Two of these hold a robot toy's neck together: a yoke at the rear, three hollow rings and a head plate in front are stacked on them and drawn tight. Along the rod from the yoke's bearing face, the stack ends at 87 mm; behind that face is a hexagonal recess, 5.7 mm across flats and 2 mm deep, and nothing may stand out of it because a gimbal moves there. Only the front can be reached for tightening. A 20 N push on the snout bends the stack with 2.1 N m, shared by both rods, and tries to open its joints, which are the ends of tapered sleeves, the narrowest 6.1 mm across. With 50,000 toys a year, 100,000 are needed.

The rear is hidden once the gimbal is on, so the rod must hold itself there while a nut is tightened in front. A hexagon head, 5.5 mm across flats and 2 mm high, fills the recess, cannot turn, and stays flush.

When the stack bends, each joint pries about the edge of its sleeve, at the narrowest 3.05 mm from the rod's axis. Each rod then takes 1.05 N m / 3.05 mm = 344 N. On the stress area of an M3 thread, 5.0 mm², that is 69 MPa, so a 3 mm shank of plain heading steel is enough.

The shank is 90 mm long: 87 for the stack, 2.4 for a standard nut, and 0.6 over. A screw of this length with a low head would be a special anyway. Heading it from wire and rolling the thread makes it without turning away a whole bar, and zinc plating protects it.

The part in build123d (millimetres):

```python
"""Neck rod. A tie rod with a hexagon head, and M3 on its tip."""

import math
from build123d import *

def tan(angle):
    return math.tan(math.radians(angle))


def polar(radius, angle, centre=(0, 0)):
    return centre[0] + radius * math.cos(math.radians(angle)), centre[1] + radius * math.sin(math.radians(angle))


def rod(d, start, end, draft=0.0):
    """Round, d across at its start, narrowing toward its end by the draft."""
    way = Vector(end) - Vector(start)
    plane = Plane(start, z_dir=way)
    return Solid.make_cone(d / 2, d / 2 - way.length * tan(draft), way.length, plane) if draft else Solid.make_cylinder(d / 2, way.length, plane)


def peg(d, at, z0, z1, draft=0.6):
    return rod(d, (*at, z0), (*at, z1), draft)


def hexagon(flats, at=(0, 0)):
    return [polar(flats / math.sqrt(3), 60 * k, at) for k in range(6)]


def outline(points, z=0.0, inset=0.0):
    """A closed wire through corners (x, y) or (x, y, radius)."""
    spots = [Vector(p[0], p[1], z) for p in points]
    hand = math.copysign(1, sum(a.X * b.Y - b.X * a.Y for a, b in zip(spots, spots[1:] + spots[:1])))
    corners = []
    for k, spot in enumerate(spots):
        a, b = (spot - spots[k - 1]).normalized(), (spots[(k + 1) % len(spots)] - spot).normalized()
        spot += Vector(-a.Y - b.Y, a.X + b.X) * (hand * inset / (1 + a.dot(b)))
        radius = points[k][2] if len(points[k]) > 2 else 0
        radius = radius and max(radius - inset * hand * math.copysign(1, a.cross(b).Z), 0.1)
        half = math.acos(a.dot(b)) / 2
        corners.append((spot - a * radius * math.tan(half), spot + (b - a).normalized() * radius * (1 / math.cos(half) - 1), spot + b * radius * math.tan(half), radius))
    edges = []
    for this, following in zip(corners, corners[1:] + corners[:1]):
        edges += ([Edge.make_three_point_arc(*this[:3])] if this[3] else []) + [Edge.make_line(this[2], following[0])]
    return Wire(edges)


def prism(points, z0, z1, draft=0.0, at=Plane.XY):
    """The outline at z0, carried to z1 and narrowing by the draft."""
    if not draft:
        return at.location * Solid.extrude(Face(outline(points, z0)), (0, 0, z1 - z0))
    return at.location * Solid.make_loft([outline(points, z0), outline(points, z1, abs(z1 - z0) * tan(draft))], ruled=True)


ROD_D = 3
ROD_HEAD = 8
ROD_FLATS = 5.5
ROD_L = 90
YOKE_PLATE = (6, 9)

with BuildPart() as bolt:
    add([prism(hexagon(ROD_FLATS), 0, ROD_HEAD - YOKE_PLATE[0]), peg(ROD_D, (0, 0), -ROD_L, 0, 0)])

result = bolt.part
```
